Each side of a robot's wrist has a machinery pocket closed by a cast cover, and the joint must keep out dust, oil mist and splashes to IP54. The pocket's flat milled rim is 11 mm wide. Its outer edge is an arc of 82 mm radius about the wrist axis and one of 62 mm about a point 183 mm behind it, joined by tangents. Six M4 screws stand 5.5 mm inside that edge: at 0° and ±90° about the wrist axis, and at 180° and ±97° about the rear point, counted from the forward direction. The cover has the same outline; its own rim is 6 mm wide, with solid bosses of 13 mm radius round the screws, and 0.8 mm is left between the faces. Design the seal, 400 a year; covers come off for service.

A flat ring of rubber sheet suits two plain faces and needs no groove in either. NBR stands up to oil mist.

Sheet of 1 mm, squeezed into the 0.8 mm gap, is compressed by a fifth. No metal stop sets that gap, so the screws must: once all of them touch, each is turned just over a quarter turn further (0.2 mm / 0.7 mm pitch = 0.29), crosswise and in small steps, and thread lock keeps it there. The ring covers the full 11 mm of the pocket's rim, so at least 5.5 mm of the cover's narrower 6 mm rim lands on rubber, even when cover and ring each sit off by the 0.25 mm that their screw holes allow.

The six screws pass through 4.5 mm holes in the middle of the ring. That leaves 3.25 mm of rubber on each side, and the screws hold the gasket in place.

Outline and holes are symmetrical about the long axis, so one gasket fits both sides of the wrist. At 400 a year, laser cutting saves a punching tool.

The model, in FreeCAD:

```python
"""Wrist gasket."""

import FreeCAD as App
import Part
from FreeCAD import Vector
import math

GASKET_T = 1
CLEARANCE = {3: 3.4, 4: 4.5, 5: 5.5, 6: 6.6, 8: 9, 10: 11, 12: 13.5, 16: 17.5}
FORK_R = 82
FORK_ROOT_R = 62
FORK_ROOT_X = -183
FORK_RIM = 11


def polar(radius, angle, centre=(0, 0)):
    return Vector(centre[0] + radius * math.cos(math.radians(angle)), centre[1] + radius * math.sin(math.radians(angle)), 0)


COVER_POINTS = [polar(FORK_R - FORK_RIM / 2, a) for a in (-90, 0, 90)] + [polar(FORK_ROOT_R - FORK_RIM / 2, a, (FORK_ROOT_X, 0)) for a in (97, 180, 263)]


def cheek_outline(inset=0):
    lean = 90 + math.degrees(math.asin((FORK_R - FORK_ROOT_R) / -FORK_ROOT_X))
    nose = [polar(FORK_R - inset, a) for a in (-lean, 0, lean)]
    root = [polar(FORK_ROOT_R - inset, a, (FORK_ROOT_X, 0)) for a in (lean, 180, 360 - lean)]
    edges = [
        Part.Arc(*nose).toShape(),
        Part.LineSegment(nose[2], root[0]).toShape(),
        Part.Arc(*root).toShape(),
        Part.LineSegment(root[2], nose[0]).toShape(),
    ]
    return Part.Face(Part.Wire(edges))


thickness = GASKET_T
windows = [cheek_outline(FORK_RIM).extrude(Vector(0, 0, thickness))]
windows += [Part.makeCylinder(CLEARANCE[4] / 2, thickness, point) for point in COVER_POINTS]

part = cheek_outline().extrude(Vector(0, 0, thickness))
for window in windows:
    part = part.cut(window)

result = part
Part.show(result)
```
